An 80 mm square steel upright with 12 mm corners ends 26 mm above a bolted steel foot plate that reaches 224 mm outboard of it, and a stiffener must carry the load between them. From the line where the upright's outer face, extended down, meets the foot's top, four M16 bolts stand 28, 76, 124 and 172 mm outboard, all 10 mm behind the upright's middle; their flanges are 35 mm across and a socket must reach them. A 20 mm web, flush with the outer face, already fills the 26 mm gap. In the worst shock the bolts together pull down with 10.8 kN, and smaller loads reverse ten million times outdoors under a locomotive. Make 24 a year.

With 10.8 kN spread over four bolts, the bending moment grows steadily toward the upright, so the plate should too. It is 12 mm S355, 212 mm long at the foot and 226 mm high, with a concave edge of 400 mm radius between. Stress stays low all along: about 11 MPa at the upright and 14 MPa at the worst section, some 100 mm out.

It stands 16 to 28 mm in front of the upright's middle. The tube's flat ends at 28 mm, so this is as far from the bolts as it can go, and it leaves 8.5 mm beside their flanges.

The edge ends in an 8 mm toe on the foot and a 22 mm land at the top. The foot extends 12 mm past the toe, for the weld to run round. The plate is laser-cut, tumbled and welded; the toes are ground, since fatigue starts there.

The model, in build123d:

```python
"""Gusset."""

from build123d import *

GUSSET_T = 12
GUSSET_L = 212
GUSSET_H = 226
GUSSET_TOP = 22
GUSSET_TOE = 8
GUSSET_R = 400

with BuildPart() as gusset:
    with BuildSketch():
        with BuildLine():
            Polyline((GUSSET_TOP, GUSSET_H), (0, GUSSET_H), (0, 0), (GUSSET_L, 0), (GUSSET_L, GUSSET_TOE))
            RadiusArc((GUSSET_L, GUSSET_TOE), (GUSSET_TOP, GUSSET_H), GUSSET_R)
        make_face()
    extrude(amount=GUSSET_T)

result = gusset.part
```
